A camera and two lamps ride on top of a hull-washing robot, which climbs upright hull sides nose up and nose down. They are sealed themselves; the shell only guards them and lets the operator tilt them. Water may get in but must run out.

From the pivot, x forward and z up:
- Fork: inner faces at y ±24, M4 pivot screws on the axis, fixed 4 mm pins 11 below it. Tilt is 20 degrees each way from 5 degrees nose down, ending on the pins.
- Instrument plate: 5 thick, back face at x 56, M4 screws at y ±22, z 43.5. Behind it the camera needs 32 diameter, 40 deep, at z 32; the lamps need 23 diameter, 24 deep, at y ±39, z 25. In front, the camera's dome reaches x 69.
- Heat sink on that plate: x 26 to 56, 82 wide, z 8 to 13, fins hanging below.
- Cable: 4 mm, from the rear at z 27, in a grommet for an 8 mm hole in a 4 mm wall.

Spray, sun and knocks. 100 a year.

A curved hollow body with lugs, slots and bosses would need a mould with slides, which 100 a year don't repay. Printed from PA12 powder it needs no tool and no supports, and the nylon is tough enough for knocks. It is dyed black.

The wall is 3 mm under an arched roof, 116 mm wide, which clears both lamps. The rear wall is 4 mm, to fill the grommet's groove. The roof runs 11 mm past the instrument plate, to x 72, and shades the lenses. At 7 mm the camera's dome would stand 1 mm proud of the shell and take a knock from ahead first; at 11 mm it lies 3 mm behind the shell's front edge.

Two lugs, 7 mm thick, hang inside the fork. Each has a curved slot, 4.4 mm wide at 11 mm radius, whose ends meet the fixed pins and limit the tilt. Screws would soon strip nylon, so pivots and plate screws go into M4 brass inserts, set hot in 4.9 mm holes; two solid bosses under the roof hold the plate's pair.

A window in the floor, 31 by 83 mm, lets the heat sink's fins out with 0.5 mm all round and drains the shell while it lies level or nose down. With the robot nose up on a wall, the window alone would leave water some 30 mm deep between itself and the rear wall. So the rear wall has three 6 mm drain holes, at y ±44, z 18 and at y 0, z 41. The low pair serves while the shell is tilted toward its floor, the high one while it is tilted toward its roof; their edges lie 2 mm from floor and roof, which at full tilt holds back less than 1 mm of water.

CAD program (CadQuery, mm):

```python
"""Pod shell."""

import math

import cadquery as cq

SIDES = (1, -1)  # left, right
POD_TILT = 5
POD_RANGE = 20
POD_ROWS = [(-9, 51, 13, 45), (-5, 55, 10, 49), (32, 58, 8, 55), (72, 58, 7, 57)]  # x, half width, bottom, top; of the first row only x is used
POD_WALL = 3
POD_FACE_X = 56
FACE_SCREW_Y = 22
FACE_SCREW_Z = 43.5
SINK_L = 30
SINK_Z = 8
SINK_T = 5
FINS = 11
FIN_T = 2
FIN_PITCH = 8
SCREW_BOSS = (14, 9)
SINK_W = (FINS - 1) * FIN_PITCH + FIN_T
FORK_HALF = 27
FORK_T = 3
POD_STOP_R = 11
STUB_Z = 27
DRAINS = [(-44, 18), (44, 18), (0, 41)]  # y, z in the rear wall
DRAIN_D = 6
INSERT_HOLE = 4.9

POD_LUG_OUT = FORK_HALF - FORK_T
FACE_SCREWS = [(side * FACE_SCREW_Y, FACE_SCREW_Z) for side in SIDES]


def arc_slot(plane, radius, start, span, width):
    """The outline of a slot round the origin of a workplane."""

    def at(r, angle):
        return r * math.cos(math.radians(angle)), r * math.sin(math.radians(angle))

    inner, outer = radius - width / 2, radius + width / 2
    middle, end = start + span / 2, start + span
    return (
        plane.moveTo(*at(outer, start))
        .threePointArc(at(outer, middle), at(outer, end))
        .tangentArcPoint(at(inner, end), relative=False)
        .threePointArc(at(inner, middle), at(inner, start))
        .tangentArcPoint(at(outer, start), relative=False)
        .close()
    )


def pod_section(x, half, bottom, top, wall=0):
    """An arched roof over a flat floor."""
    half, bottom, top, corner = half - wall, bottom + wall, top - wall, 12 - wall
    d = corner * (1 - math.sqrt(0.5))
    return (
        cq.Workplane("YZ", origin=(x, 0, 0))
        .moveTo(half, bottom + corner)
        .ellipseArc(half, top - bottom - corner, 0, 180)
        .threePointArc((d - half, bottom + d), (corner - half, bottom))
        .lineTo(half - corner, bottom)
        .threePointArc((half - d, bottom + d), (half, bottom + corner))
        .close()
        .val()
    )


def loft(*sections):
    return cq.Workplane(obj=cq.Solid.makeLoft(list(sections)))


def make_lug(side):
    plane = cq.Workplane("XZ", origin=(0, side * POD_LUG_OUT, 0))
    lug = (
        plane.polyline([(-8, -16.5), (9.5, -16.5), (12, -6), (24, 10), (-4, 12), (-8, 5)])
        .close()
        .extrude(side * 7)
    )
    lug = lug.edges("|Y and <X").edges(">Z").fillet(4)
    lug = lug.edges("|Y and <Z").fillet(5)
    stop = arc_slot(
        cq.Workplane("XZ", origin=(0, side * POD_LUG_OUT, 0)),
        POD_STOP_R, 270 + POD_TILT - POD_RANGE, 2 * POD_RANGE, 4.4,
    ).extrude(side * 7)
    pivot = (
        cq.Workplane("XZ", origin=(0, side * POD_LUG_OUT, 0))
        .circle(INSERT_HOLE / 2)
        .extrude(side * 7)
    )
    return lug.cut(stop).cut(pivot)


def make_pod_shell():
    (rear, *_), first, middle, last = POD_ROWS
    bosses = (
        cq.Workplane(origin=(POD_FACE_X - SCREW_BOSS[0], 0, FACE_SCREW_Z - SCREW_BOSS[1] / 2))
        .pushPoints([(0, side * FACE_SCREW_Y) for side in SIDES])
        .box(*SCREW_BOSS, 20, centered=(False, True, False))
    )
    hollow = loft(*[pod_section(*row, wall=POD_WALL) for row in (first, middle, last)]).cut(bosses)

    shell = loft(*[pod_section(*row) for row in POD_ROWS[1:]])
    shell = shell.faces(">X").edges().fillet(2)
    shell = shell.union(
        loft(
            pod_section(rear, *first[1:], wall=3),
            pod_section(rear + 1.2, *first[1:], wall=0.9),
            pod_section(*first),
        )
    )
    shell = shell.cut(hollow)
    for side in SIDES:
        shell = shell.union(make_lug(side))

    # a window for the heat sink, which also drains the shell
    window = cq.Workplane(origin=(POD_FACE_X - SINK_L / 2, 0, SINK_Z)).box(SINK_L + 1, SINK_W + 1, 2 * SINK_T)
    face_holes = (
        cq.Workplane("YZ", origin=(POD_FACE_X, 0, 0))
        .pushPoints(FACE_SCREWS)
        .circle(INSERT_HOLE / 2)
        .extrude(-8)
    )
    stub_hole = cq.Workplane("YZ", origin=(rear, 0, STUB_Z)).circle(8 / 2).extrude(5)
    # they drain the shell while the robot climbs nose up
    drains = cq.Workplane("YZ", origin=(rear, 0, 0)).pushPoints(DRAINS).circle(DRAIN_D / 2).extrude(5)
    return shell.cut(window).cut(face_holes).cut(stub_hole).cut(drains)


result = make_pod_shell()
```
